A cook rinses a tipped wok with a water jet, aimed by hand. The jet comes from a cap that turns on a fixed standpipe.

From the pipe's top end:
- Outside diameter 34.95 mm. An O-ring sits 8 mm down.
- A lock groove 3.8 mm wide and 2 mm deep is centred 25 mm down. The dog point of an M5 thumb screw runs in it, holds the cap on and fixes its direction.
- The bowl's middle is 506 mm away and 293 mm higher.
- Supply: 5 litres a minute, at up to 3 bar with the flow blocked.
- The deck is 100 mm down.
- Hot splashes, sauce and detergent; hands touch it daily.
- Make 200 a year.

One jet has to hit a point 506 mm away, so its rise follows from the geometry. Its line starts on the pipe's axis, 14 mm above the pipe's end, which asks for atan(279 / 506) = 29 degrees; 28 is drilled. A 2.5 mm bore has 4.9 mm² of area, so 5 litres a minute leave at 17 m/s.

The sleeve is turned from 304 stainless, 48 mm across and 80 mm long. A 35 mm bore 44 mm deep slides over the pipe, and a 30 mm chamber above it feeds the jet. The top stays closed.

A drill would wander on a round, sloping surface, so a 6 mm spot face lies square to the jet. The thumb screw's M5 hole sits 25 mm below the pipe's end, on the groove. At 3 bar the cap is pushed up with 0.3 × 962 = 290 N, about 30 MPa of shear in a 3.5 mm dog point.

With the thumb screw alone, the cap could come off while it is being aimed. The cook loosens that screw, and after 2 / 0.8 = 2.5 turns its point is out of the groove. So the sleeve has a second M5 hole opposite the first, at the same height, for an M5 × 8 set screw with a dog point. Once the cap is on the pipe, this screw is turned in to the groove's floor and a quarter turn back. Threadlocker keeps it there, 0.2 mm short of the floor, so the cap still turns.

The O-ring slides past the M5 holes when the cap goes on, and sharp inner edges could cut it. They are rounded by 0.5 mm after tapping, and polished.

The model, in CadQuery:

```python
"""Spray sleeve. Turned by hand to aim its jet into the tipped wok, and set by a thumb screw; a set screw opposite keeps it on the pipe. z = 0 is its open lower end, 44 below the pipe's end."""

import math
import cadquery as cq


def polar(radius, angle, centre=(0, 0)):
    return centre[0] + radius * math.cos(math.radians(angle)), centre[1] + radius * math.sin(math.radians(angle))


Z_DECK = 735
STANDPIPE_H = 100
LOCK_Z = 75
SPRAY_SLEEVE = [(48, 80)], [(35, 44), (30, 28), (0, 8)]
Z_SLEEVE = Z_DECK + STANDPIPE_H - SPRAY_SLEEVE[1][0][1]
THUMB_Z = Z_DECK + LOCK_Z - Z_SLEEVE
SPRAY_JETS = [(58, 30, 28, 2.5)]
SPOT_D, SPOT_DEEP = 6, 2  # a spot face square to the sleeve's jet, on which its drill starts
SCREW_EDGE = 0.5  # rounds the screw holes' inner edges, which the O-ring slides past; polished after tapping


def turned(sizes, edge=0.5):
    """A turned piece with a stepped blind bore and lead-in chamfers; steps in the bore keep sharp edges."""
    [(d, height)], [(d_low, low), (d_high, high), _] = sizes
    return (
        cq.Workplane("YZ")
        .polyline([
            (d_low / 2 + edge, 0),
            (d / 2 - edge, 0),
            (d / 2, edge),
            (d / 2, height - edge),
            (d / 2 - edge, height),
            (0, height),
            (0, low + high),
            (d_high / 2, low + high),
            (d_high / 2, low),
            (d_low / 2, low),
            (d_low / 2, edge),
        ])
        .close()
        .revolve(360, (0, 0), (0, 1))
    )


def jet_axis(height, heading, rise):
    return cq.Plane(
        origin=(0, 0, height),
        xDir=(*polar(1, heading), 0),
        normal=(*polar(math.cos(math.radians(rise)), 90 + heading), math.sin(math.radians(rise))),
    )


result = turned(SPRAY_SLEEVE)  # the model's seam lies clear of the screw holes, whose edges are rounded

# for the thumb screw, and for the set screw that stays in the groove
result = result.cut(cq.Workplane("YZ", origin=(0, 0, THUMB_Z)).circle(5 / 2).extrude(30, both=True))
mouth = SPRAY_SLEEVE[1][0][0] / 2
result = result.edges(
    cq.selectors.BoxSelector((-mouth - 0.5, -1, THUMB_Z - 1), (mouth + 0.5, 1, THUMB_Z + 1))
).fillet(SCREW_EDGE)

for height, heading, rise, d in SPRAY_JETS:
    axis = jet_axis(height, heading, rise)
    # where the jet's axis leaves the spray sleeve
    spray_mouth = SPRAY_SLEEVE[0][0][0] / 2 / math.cos(math.radians(rise))
    result = result.cut(cq.Workplane(axis).circle(d / 2).extrude(30))
    result = result.cut(
        cq.Workplane(axis).workplane(offset=spray_mouth - SPOT_DEEP).circle(SPOT_D / 2).extrude(2 * SPOT_DEEP)
    )
```
